One seal has to hold air on both sides of a piston in a 12 mm honed bore, from 1.5 to 10 bar, at 500 mm/s over 40 mm.

Measure from the middle of its groove. The groove's floor is 8 mm in diameter and its flanks stand 1.25 mm to each side. One flank is a flange of 11.7 mm; the other is a rim between about 9 and 11.7 mm. The piston halves come apart there, so the seal slides on from the end, over a 5.9 mm hub. It then enters the bore through a cone that starts at 12.6 mm.

Low friction matters more than perfect tightness, because the cylinder must creep smoothly at 1.5 bar. The grease of the first assembly has to last five million double strokes.

With pressure from either side and only 2.5 mm of groove, two separate seals would have 1.25 mm each. A single ring of TPU, 90 Shore A, carries two lips that lean apart, one for each direction.

The foot is 2.3 mm wide, free between the flanks. It reaches 10 mm in diameter, so it overlaps both flanks and takes the thrust; the lips span only 2.1 mm and stay clear of them. Its 7.7 mm bore is stretched onto the 8 mm floor and seals there.

The lips are moulded to 12.3 mm. The stretch brings them to about 12.5 mm, which still enters the 12.6 mm cone. They are 0.5 mm thick at the tip and about 0.65 mm across the slanting part, and a notch behind each lets air press it outward, so grip rises with pressure and stays light at 1.5 bar.

The valley between the lips stores grease. Mould slides form it and stop short of the sealing edges. The gate sits on the foot's flank, which seals nothing.

The part in FreeCAD (millimetres):

```python
"""Piston seal."""

import FreeCAD as App
import Part
from FreeCAD import Vector

BORE = 12
SEAL_SEAT_D = 8
LIP_GRIP = 0.15  # a lip or foot stands this far into the face that it seals
LIP_LAND = 0.4
PISTON_LIP_GRIP, PISTON_LIP_T, PISTON_LIP_SPAN = 0.15, 0.5, 2.1  # as moulded; the foot's stretch on its seat carries the lips further out
SEAL_L, SEAL_FOOT_D = 2.3, 10  # the foot is wider than the lips, and takes the thrust
SEAL_NOTCH_D, SEAL_WEB_T = 10.4, 1  # the air gets under each lip by a notch
SEAL_VALLEY_D, SEAL_VALLEY_W = 11.5, 0.3  # between the lips; it holds grease


def half_section(points):
    """What a round piece is revolved from: (radius, z)."""
    corners = [Vector(r, 0, z) for r, z in points]
    return Part.Face(Part.makePolygon(corners + corners[:1]))


def piston_seal_section():
    """One half, from the valley round the lip and the foot to the bore."""
    lip, tip = BORE / 2 + PISTON_LIP_GRIP, PISTON_LIP_SPAN / 2
    return [(SEAL_VALLEY_D / 2, SEAL_VALLEY_W / 2), (lip, tip - LIP_LAND), (lip, tip), (lip - PISTON_LIP_T, tip), (SEAL_NOTCH_D / 2, SEAL_WEB_T / 2),
            (SEAL_FOOT_D / 2, SEAL_L / 2), (SEAL_SEAT_D / 2 - LIP_GRIP, SEAL_L / 2)]


half = piston_seal_section()
seal = half_section(half + [(r, -z) for r, z in reversed(half)]).revolve(Vector(0, 0, 0), Vector(0, 0, 1), 360)

result = seal
Part.show(result)
```
